A drone's carbon propeller needs a cover plate that presses its hub down onto the motor. The hub is an oblong of 66 x 36 mm with 14 mm corners. Measured from the rotor's axis, four M3 screws pass through it on a 16 mm circle, at 45 degrees to the hub's sides, into the motor's bell, and a fifth on the axis enters the shaft, whose end stops 0.5 mm below the hub's top face. The propeller lifts with up to 56 N and needs 1.8 N m, and it should be driven by grip, not by the screws' sides. Nothing should stand up into the air stream or catch a finger or a cord. The plate spins in salt spray and comes off whenever a propeller is changed; 80 a year.

Flush screw heads settle the thickness. An M3 countersink 6.72 mm wide over a 3.4 mm hole is 1.66 mm deep, so a 3 mm plate keeps 1.3 mm of straight metal under each head. In 2 mm the heads would nearly cut through.

The outline follows the hub, 66 x 36 mm with 14 mm corners, so the pressure spreads over the carbon and no edge stands out. Gripping only near the screws, at a radius of 8 mm and a friction of 0.15, 1.8 N m needs 1,500 N in all, or 375 N a screw, which an M3 gives easily. The lift adds 14 N to each.

The middle hole is countersunk too. Its rim stays 1.3 mm from the four others, which is enough for a plate that is only pressed. I laser the outline from 6061-T6 sheet and drill and countersink all five holes in a jig, so that the heads seat evenly. Anodising keeps the salt off.

CAD program (CadQuery, mm):

```python
"""Hub clamp."""

import math
import cadquery as cq

CLEAR = {3: 3.4, 4: 4.5, 5: 5.5}
COUNTERSINK = 6.72  # ISO 10642, M3
HUB_L, HUB_W, HUB_CORNER, HUB_PCD = 66, 36, 14, 16
CLAMP_T = 3


def sin(degrees):
    return math.sin(math.radians(degrees))


def cos(degrees):
    return math.cos(math.radians(degrees))


def circle_of(count, diameter, start=0):
    return [(diameter / 2 * cos(start + 360 * k / count), diameter / 2 * sin(start + 360 * k / count)) for k in range(count)]


HUB_SCREWS = circle_of(4, HUB_PCD, 45)


result = (
    cq.Workplane("XY")
    .box(HUB_L, HUB_W, CLAMP_T, centered=(True, True, False))
    .edges("|Z")
    .fillet(HUB_CORNER)
    .faces(">Z")
    .workplane(origin=(0, 0, CLAMP_T))
    .pushPoints([(0, 0), *HUB_SCREWS])
    .cskHole(CLEAR[3], COUNTERSINK, 90)
)
```
